- The post stands on the tilting cradle of a ball launcher and ends its travel by striking fixed stops.
- Datum: the outer face of the cradle's side plate, which is 6 mm aluminium with a Ø5.5 hole for the post.
- A fixed cheek lies parallel to it, 45 mm away. The post mustn't rub on it.
- The fixed stops reach from the cheek to 31 mm from the datum.
- A bought polyurethane sleeve, 13.5 bore x 28 x 12 mm, goes on the post and takes the blow opposite those stops.
- Worst blow: 780 N across the post, by estimate, when the drive runs away.
- Two a year.

The buffer has to sit at the far end, opposite the fixed stops, so this is a cantilever. I make it 43 mm long, which leaves 2 mm to the cheek. With the 12 mm sleeve flush with the tip, the blow lands 37 mm out: 780 N x 37 mm = 29 N m.

Solid 6061-T6 bar of Ø14 sees 109 MPa at the foot, with the thread's hole taken off. The sleeve's 13.5 mm bore stretches onto that diameter and stays put.

The foot decides more than the bar does. One M5 screw through the plate holds it, and the post tries to tip about its rim, 6.6 mm from the middle. That puts 4.4 kN on the screw, so it should be class 10.9, and the thread is 11 mm deep to hold it in aluminium.

The bar is faced, chamfered by 0.4 mm and tapped at one end.

CAD program (CadQuery, mm):

```python
"""Pitch stop post."""

import cadquery as cq

THREAD_PITCH = {2: 0.4, 2.5: 0.45, 3: 0.5, 4: 0.7, 5: 0.8, 6: 1.0}
LONG_THREAD = 11
EDGE_BREAK = 0.4
GIMBAL_MOTOR_L = 45
POST_D = 14
PITCH_POST_L = GIMBAL_MOTOR_L - 2


def tap(d, depth):
    """A blind thread, drilled three pitches deeper."""
    drill = cq.Workplane("XY").circle((d - THREAD_PITCH[d]) / 2).extrude(depth + 3 * THREAD_PITCH[d])
    return drill.union(cq.Workplane("XY").circle(d / 2).extrude(depth))


depth = LONG_THREAD

post = (
    cq.Workplane("XY")
    .circle(POST_D / 2)
    .extrude(PITCH_POST_L)
    .edges("%CIRCLE")
    .chamfer(EDGE_BREAK)
    .cut(tap(5, depth))
)

result = post
```
